- One of a pair that carries the folding joint of a drone's arm.
- The pin through it is 5.96 mm in diameter, hardened and ground.
- It sits in an 8 mm hole in the arm's aluminium root. Measured from the root's flank, each bush has 18 mm of depth to itself.
- The fork's cheek stands 1.1 mm outside that flank, and the two must not rub.
- Flight load: 650 N across the pin, with no turning.
- Motion: 82° by hand, a few times a day.
- Rain and spray reach the joint, and nobody will grease it.
- Yearly need: 600.

An ungreased, wet joint that turns slowly suits acetal, which runs dry on a ground pin and doesn't corrode. The bush reaches 12 mm into the hole, so the pressure is 650 / (6 x 12) = 9 MPa, which acetal bears.

It is turned from bar. The outside is 8.09 mm, a press fit in the 8 mm hole, and the first 0.8 mm tapers so that it starts straight. Pressing closes the bore by about 0.1 mm. It is therefore turned to 6.12 mm and ends near 6.02 mm, with 0.06 mm of play on the pin.

An 11 mm flange, 1 mm thick, lies between the arm's root and the cheek. It keeps metal off metal and leaves 0.1 mm of side play.

CAD program (build123d, mm):

```python
"""Hinge bush."""

from build123d import *

PIVOT_D = 6
BUSH_D, BUSH_L, BUSH_FLANGE_D, BUSH_FLANGE = 8, 12, 11, 1
BUSH_R, BUSH_BORE = BUSH_D / 2 + 0.045, PIVOT_D / 2 + 0.06  # the bore closes by 0.1 as it is pressed in
BUSH_OUTLINE = [(BUSH_R - 0.4, -BUSH_L), (BUSH_R, -BUSH_L + 0.8), (BUSH_R, 0), (BUSH_FLANGE_D / 2, 0), (BUSH_FLANGE_D / 2, BUSH_FLANGE)]
profile = [(BUSH_BORE, -BUSH_L), *BUSH_OUTLINE, (BUSH_BORE, BUSH_FLANGE)]

with BuildPart() as part:
    with BuildSketch(Plane.XZ):
        Polygon(*profile, align=None)
    revolve(axis=Axis.Z)

result = part.part
```
